- Job: the fixed axle of a belt tensioner's swinging arm, and the column through which one bolt clamps the unit to an engine.
- Datum: tube axis; engine face at z = 0.
- Bolt force 12.5 kN, 4 mm off the axis, enters through a flat steel ring at z = 42.5.
- Arm bush: 18.965 mm bore when fitted, z = 26.7 to 41.7, running play 0.03 mm. Belt load at z = 35.5: 560 N steady, 1,500 N in surges.
- Behind the bush the arm's bore is 19.4 mm down to z = 24.9, then widens from 21.2 to 22.8 mm at z = 6.6.
- Inside turns a 16.1 mm stem. Its clip, 18.2 mm across, lies at z = 1.8 to 2.6 and must catch on the tube without being clamped.
- A 2 mm plate with a 24 mm hole is pressed on, its rear face at z = 3.
- Dry, to 120 °C; 300,000 a year.

The bolt sets the material. On the 73 mm² journal section it gives 171 MPa, and its offset adds 50 Nm / 300 mm³ = 166 MPa. I take 16MnCr5, cold extruded with an upset foot, then case hardened and ground on the journal.

The journal is 18.935 mm for the 0.03 mm play. Behind the bush the arm leaves room, so the shank grows to 20.5 mm for stiffness.

The foot is 40 mm outside and 20 mm inside. It stays loaded all round while the resultant lies within (40² + 20²) / (8 x 40) = 6.2 mm. The steady load gives 4 + 1.6 = 5.6 mm. A surge in line with the offset gives 8.3 mm and unloads one edge, which I accept.

The 16.3 mm bore steps out to 20 mm at z = 3, leaving the clip 0.4 mm free. A collar of 24.09 mm, knurled before hardening, grips the plate's hole.

The model, in CadQuery:

```python
"""Pivot tube."""

import math
import cadquery as cq

LEAD_ANGLE = 20
BEARING_W = 13
BEARING_Z = 29  # from the engine's face
BUSH_BORE = 19
BUSH_GRIP = 0.035  # press fit in a P7 seat; the aluminium arm gains 0.023 on the steel bush at 120 C
WASHER_T = 2.5
RING_T = 2
ARM_TOP = BEARING_Z + BEARING_W
HEAD_Z = ARM_TOP + WASHER_T
JOURNAL_D, TUBE_BORE, TUBE_EDGE = BUSH_BORE - BUSH_GRIP - 0.03, 16.3, 0.25  # f7 in the bush, which its seat closes by the grip
TUBE_L = HEAD_Z - RING_T
FOOT_D, FOOT_T = 40, 3
SHANK_D, SHANK_Z, SHANK_TAPER = 20.5, 21.5, 2  # stiffer behind the bush
PLATE_HOLE = 24  # reamed
COLLAR_D, TUBE_ROOT = PLATE_HOLE + 0.09, 0.6  # knurled, and as high as the plate
RECESS_D, RECESS_DEPTH = 20, 3  # room for the clip
PLATE_T = 2
PLATE_TOP = FOOT_T + PLATE_T
FOOT_ROUND = 0.3


def slope(height, angle):
    return height * math.tan(math.radians(angle))


bore, journal, shank, collar, recess = TUBE_BORE / 2, JOURNAL_D / 2, SHANK_D / 2, COLLAR_D / 2, RECESS_D / 2
foot = FOOT_D / 2

result = (
    cq.Workplane("XZ")
    .moveTo(recess, 0)
    .lineTo(foot - FOOT_ROUND, 0)
    .tangentArcPoint((foot, FOOT_ROUND), relative=False)
    .lineTo(foot, FOOT_T - FOOT_ROUND)
    .tangentArcPoint((foot - FOOT_ROUND, FOOT_T), relative=False)
    .lineTo(collar, FOOT_T)
    .lineTo(collar, PLATE_TOP - TUBE_EDGE)
    .lineTo(collar - TUBE_EDGE, PLATE_TOP)
    .lineTo(shank + TUBE_ROOT, PLATE_TOP)
    .tangentArcPoint((shank, PLATE_TOP + TUBE_ROOT), relative=False)
    .lineTo(shank, SHANK_Z)
    .lineTo(journal, SHANK_Z + SHANK_TAPER)
    .lineTo(journal, TUBE_L - TUBE_EDGE / slope(1, LEAD_ANGLE))
    .lineTo(journal - TUBE_EDGE, TUBE_L)
    .lineTo(bore, TUBE_L)
    .lineTo(bore, RECESS_DEPTH)
    .lineTo(recess - FOOT_ROUND, RECESS_DEPTH)
    .tangentArcPoint((recess, RECESS_DEPTH - FOOT_ROUND), relative=False)
    .close()
    .revolve(360, (0, 0, 0), (0, 1, 0))
)
```
